Between a lift nut and the carriage it moves, this part lets the nut sink 5 mm against two springs when the carriage meets an obstacle, then takes 850 N downward when tips are pressed on. The nut is 42 mm wide, 24 high and reaches 10 mm in front of the screw's axis and 11.8 mm behind it, where the cross plate keeps it from turning; the springs stand 14 mm to each side, in pockets 14 mm deep in its underside. From the screw's axis and the nut's middle height, the carriage's cross plate has its front face 12 mm behind, with M4 clearance holes 29.5 mm to each side at 14 mm above and 19 mm below. A sheet panel is 16 mm in front. An M8 sensor must look down on the nut's top, 15.5 mm to one side. The screw is 12 mm thick and passes right through. Output is 300 a year.

The job calls for two stops 24 + 5 = 29 mm apart, tied together stiffly. I mill a frame from one piece of 6061-T6: a window 50 x 29 mm through a block 68 mm wide and 25 mm deep. The window is open to the back, where the cross plate closes it, and its 4 mm corner radii suit the cutter.

The lower ledge takes the 850 N. It is 8 mm thick, and the 13.5 mm screw hole leaves 11.5 mm of its depth at mid-span. With the load spread over the nut's width, bending there is 425 x 14.5 / 123 = 50 MPa, well within the alloy.

The upper ledge, also 8 mm, carries the carriage's weight and has the sensor's hole in it. The posts beside the window are 9 mm wide and have four M4 threads, 12 mm deep from the back. The front stays 3 mm clear of the panel.

The model, in FreeCAD:

```python
"""Nut cage. The carriage only rests on the nut. On an obstacle the nut sinks against two springs, and after 1 mm, at about 90 N, a sensor cuts off the
servo's downward steps. While the tip-load button is held it goes on, and presses on the lower ledge."""

import FreeCAD as App
import Part
from FreeCAD import Vector

LIFT_NUT_H = 24
TRIP = 5
LEDGE_T = 8
CAGE_LOW, CAGE_TOP, LIFT_NUT_BOLTS = -LIFT_NUT_H / 2 - TRIP, LIFT_NUT_H / 2, [(y, z) for y in (-29.5, 29.5) for z in (-19, 14)]
SENSOR_D = 8
TRIP_SENSOR = (0, 15.5)
UP = Vector(0, 0, 1)
BACK = Vector(1, 0, 0)
THREAD = {3: 0.5, 4: 0.7, 5: 0.8}


def block(x0, x1, y0, y1, z0, z1):
    return Part.makeBox(x1 - x0, y1 - y0, z1 - z0, Vector(x0, y0, z0))


def holes(points, way, d, depth):
    """Rounds that end at the points, where their faces look along way."""
    return [Part.makeCylinder(d / 2, depth, p, way * -1) for p in points]


def taps(points, way, m, depth):
    """Blind threads, with the tap drill three pitches deeper."""
    return holes(points, way, m, depth) + holes(points, way, m - THREAD[m], depth + 3 * THREAD[m])


top = CAGE_TOP + LEDGE_T
cage = block(-13, 12, -34, 34, CAGE_LOW - LEDGE_T, top)

window = block(-13, 13, -25, 25, CAGE_LOW, CAGE_TOP)
window = window.makeFillet(4, [e for e in window.Edges if e.BoundBox.XLength > 1])
cage = cage.cut(window)

cuts = holes([Vector(0, 0, top)], UP, 13.5, top - CAGE_LOW + LEDGE_T)
cuts += holes([Vector(*TRIP_SENSOR, top)], UP, SENSOR_D, LEDGE_T)
cuts += taps([Vector(12, y, z) for y, z in LIFT_NUT_BOLTS], BACK, 4, 12)
for c in cuts:
    cage = cage.cut(c)

result = cage.removeSplitter()
Part.show(result)
```
